- Purpose: inside a small ball nut, lift each ball off the screw's groove, over one crest, and back into the previous turn. Works in both directions.
- Datum: the screw's axis and the middle of the pocket.
- Pocket in the nut: 3.6 mm wide along the axis, with a round floor of 3.175 mm radius centred 2.65 mm off the axis. Its walls may be 0.05 mm out of place. The only way in is the 8.5 mm bore.
- Balls: 1.2 mm, centres on a 4.1 mm radius, 2 mm lead, right hand. The groove passes 1 mm each side of the middle. From there the upper turn is idle for 60° onward, and the lower turn for 60° back.
- Screw: 4 mm outside radius. To clear its crest, ball centres must rise to 4.64 mm.
- The balls arrive unloaded, at about 0.6 m/s.
- Greased, -10 to 80 °C.
- 60,000 a year.

An S-shaped channel in a piece 7 mm long would be slow to mill 60,000 times a year, so it is metal injection moulded in 17-4PH. The channel is a U, open toward the screw along the mould's pull, with 3° of draft. Acetal would mould too, but it bonds poorly and the wall behind the channel is no more than about 0.4 mm.

The channel is 1.3 mm wide, 0.05 mm a side over the ball, and flares toward its mouths to catch balls that arrive slightly off line. It is 0.03 mm deeper where they cross the crest.

The pocket may be 0.05 mm out, so it can't set the channel's position. Two wings with backs rounded to 0.6 mm radius do that, seated like balls in the idle groove. The body stays 0.1 mm clear of the pocket all round, which leaves room for retaining compound. The inner face, at 4.18 mm radius, clears the screw by 0.18 mm.

CAD program (build123d, mm):

```python
"""Deflector. The screw's axis is z; the deflector stands on +x, over the middle of a land."""

from math import cos, radians, sin, sqrt
from build123d import *

LEAD = 2
BALL_D, TRACK_R = 1.2, 4.1  # the balls and the circle of their centres
ARCH_R, CONTACT = 0.64, 45  # each arc, and the contact angle under thrust
FLANK = 65
PLAY = 0.03  # along the axis; it is set at assembly by the choice of graded balls
CREST_R = 0.3  # the balls climb this round into the deflectors
ARCH_RISE = (ARCH_R - BALL_D / 2) * cos(radians(CONTACT))  # from the ball's centre to an arc's: across the axis,
ARCH_SIDE = (ARCH_R - BALL_D / 2) * sin(radians(CONTACT)) - PLAY / 4  # and along it
EDGE = 0.2
NUT_L = 16
POCKET_D, POCKET_W, POCKET_X = 6.35, 3.6, 2.65  # a 1/4 in cutter; the width, and the centre off the axis
FACE_R = 4.18  # clear of the screw's crests
BOND = 0.1  # gap in the pocket for retaining compound
CHANNEL_D, CHANNEL_ANGLE, CHANNEL_DRAFT = 1.3, 33, 3  # width, and half its angle round the screw
MOUTH_ANGLE, FLARE = 48, 0.08  # each side of the channel widens toward its mouths
HEADROOM = 0.03  # more depth where the balls cross the crest
WING_ANGLE, WING_SPAN = 65, 7
SHAFT = -1


def arch_point(way, slope, radius=ARCH_R):
    """The point of a groove's upper arc where it has this slope."""
    return Vector(TRACK_R + way * (radius * cos(radians(slope)) - ARCH_RISE), radius * sin(radians(slope)) - ARCH_SIDE)


CREST = arch_point(SHAFT, FLANK, ARCH_R + CREST_R)  # centre of the crest's round


def circuit_point(angle, headroom=0):
    """A ball's centre, so many degrees from its deflector. There it rides over the crest along an S, one lead back."""
    shift = -LEAD / 2 * sin(radians(90 * max(-1, min(angle / CHANNEL_ANGLE, 1))))
    to_crest = max(CREST.Y - (LEAD / 2 - abs(shift)), 0)
    r = max(CREST.X + sqrt((CREST_R + BALL_D / 2 + PLAY / 4) ** 2 - to_crest**2), TRACK_R)
    r += headroom * sqrt(1 - (2 * shift / LEAD) ** 2)
    return Vector(r, 0, shift + LEAD * angle / 360).rotate(Axis.Z, angle)


def helical(section, turns=1):
    """A section through the axis, swept up the helix."""
    return Solid.sweep(Plane.XZ * section, Helix(LEAD, LEAD * turns, TRACK_R).edge(), is_frenet=True)


def return_channel():
    """A U along the balls' way, open along the mould's pull."""
    with BuildPart() as channel:
        for angle in range(-MOUTH_ANGLE - 4, MOUTH_ANGLE + 5, 4):
            at, along = circuit_point(angle, HEADROOM), circuit_point(angle + 1, HEADROOM) - circuit_point(angle - 1, HEADROOM)
            flare = FLARE * max(abs(angle) - CHANNEL_ANGLE, 0) / (MOUTH_ANGLE - CHANNEL_ANGLE)
            r = CHANNEL_D / 2 + flare
            x, y = r * cos(radians(CHANNEL_DRAFT)), r * sin(radians(CHANNEL_DRAFT))
            with BuildSketch(Plane(at, along.cross(Vector(1, 0, 0)), along) * Pos(0, flare)):
                with BuildLine():
                    ThreePointArc((x, -y), (0, -r), (-x, -y))
                    Polyline((-x, -y), (-x - 2 * y, 2 * x - y), (x + 2 * y, 2 * x - y), (x, -y))
                make_face()
        loft()
    return channel.part


rod = helical(Pos(TRACK_R, LEAD / 2) * Circle(BALL_D / 2).face(), WING_ANGLE / 360)
wing, channel = split(rod, Plane.XZ.offset(-WING_SPAN / 2)), return_channel()
with BuildPart() as deflector:
    with Locations((POCKET_X, 0)):
        Cylinder(POCKET_D / 2 - BOND, POCKET_W - 2 * BOND, rotation=(0, 0, 180))
    chamfer(deflector.edges().filter_by(GeomType.CIRCLE), EDGE)
    # The wings seat like balls in idle turns of the nut's groove: they alone set the channel level with it
    add([wing, wing.rotate(Axis.X, 180)])
    Cylinder(FACE_R, NUT_L, rotation=(0, 0, 180), mode=Mode.SUBTRACT)
    add(channel, mode=Mode.SUBTRACT)

result = deflector.part
```
